Each high-purity joint on our gas panel clamps a flat metal gasket between two ring-shaped sealing edges. Please design the plain half, which is welded to a tube and held by a loose nut.

Measure from the tip of its sealing edge, backwards. The gasket is 19.8 mm outside, 11.2 mm inside and 0.7 mm thick; the opposite edge lies on a 14.5 mm circle, round a 10.2 mm bore. The nut is bored 20.4 mm down to a shoulder 4.8 mm back, then 15.5 mm to its rear at 8.2 mm. Its front reaches 14.2 mm ahead of the tip. It goes on from the rear before welding, and must later slide back far enough to bare the sealing edge.

The rear is butt-welded to 12.7 × 0.9 mm tube, no more than 35 mm back. Gas is at 10 bar, 15 bar on test, with helium leakage under 1 × 10⁻⁸ mbar l/s. Quantity: 480 a year.

Everything here is round and about one axis, so it is turned from 316L bar, which also welds cleanly to the tube. The sealing bead is cut last, so that no later cut can mark it.

The bead is a 1 mm radius on the 14.5 mm circle, standing 0.4 mm proud, directly opposite its partner. Behind it a 20.1 mm collar runs in the nut's 20.4 mm bore and takes the nut's pull on its rear face, 4.8 mm back. The 15.2 mm neck passes through the nut's 15.5 mm hole.

Length follows from the nut. To bare the bead it slides back 14.2 mm, which puts its rear at 22.4 mm. A 30 mm gland keeps that 7.6 mm short of the weld.

The bore is 10.2 mm, in line with the other half. Over the last 6 mm it opens to 10.9 mm, so that the weld joins two equal 0.9 mm walls.

The part in build123d (millimetres):

```python
"""Large short gland."""

import math
from types import SimpleNamespace as Sizes
from build123d import *

DRILL_POINT = 0.3  # height of a 118 degree point, in diameters
LARGE_TUBE = Sizes(d=12.7, wall=0.9, bend=38)  # 1/2 x 0.035 inch
BEAD = 0.4
BEAD_R = 1
GLAND_HEAD = 3.3
GLAND_COLLAR = 4.8
GLAND_NECK = 12
LARGE_SEAL = Sizes(name="face seal 1/2", tube=LARGE_TUBE, thread=Sizes(d=22.23, p=1.814), bore=10.2, bead=14.5, head=18.8, collar=20.1, core=20.4, neck=15.2, nose=19.4,
                   male=19, relief=3, male_af=23.81, male_hexagon=7.5, female=14.2, af=27, nut=22.4, back_bore=15.5, gasket=(19.8, 11.2),
                   gland=37, port_gland=30, block=18, run=22.5)
WELD_END = 6


def barrel(d, z0, z1, mode=Mode.ADD):
    with Locations((0, 0, (z0 + z1) / 2)):
        Cylinder(d / 2, abs(z1 - z0), mode=mode)


def taper(d0, z0, d1, z1, mode=Mode.ADD):
    (low, d_low), (high, d_high) = sorted([(z0, d0), (z1, d1)])
    with Locations((0, 0, (low + high) / 2)):
        Cone(d_low / 2, d_high / 2, high - low, mode=mode)


def bore(d, z0, z1):
    barrel(d, z0, z1, Mode.SUBTRACT)


def drill(d, mouth, floor):
    """A blind hole with the drill's point."""
    bore(d, mouth, floor)
    taper(d, floor, 0, floor + math.copysign(DRILL_POINT * d, floor - mouth), Mode.SUBTRACT)


def bead(seal):
    with Locations((0, 0, -BEAD_R)):
        Torus(seal.bead / 2, BEAD_R)


def weld_end(seal, end):
    """Opens a fitting's end to the tube's wall, for the orbital weld."""
    if seal.bore < seal.tube.d - 2 * seal.tube.wall:
        drill(seal.tube.d - 2 * seal.tube.wall, end, end - math.copysign(WELD_END, end))


seal = LARGE_SEAL
length = LARGE_SEAL.port_gland

with BuildPart() as piece:
    barrel(seal.tube.d, -length, -GLAND_NECK)
    barrel(seal.neck, -GLAND_NECK, -GLAND_COLLAR)
    barrel(seal.collar, -GLAND_COLLAR, -GLAND_HEAD)
    barrel(seal.head, -GLAND_HEAD, -BEAD)
    bead(seal)
    bore(seal.bore, -length, 0)
    weld_end(seal, -length)

result = piece.part
```
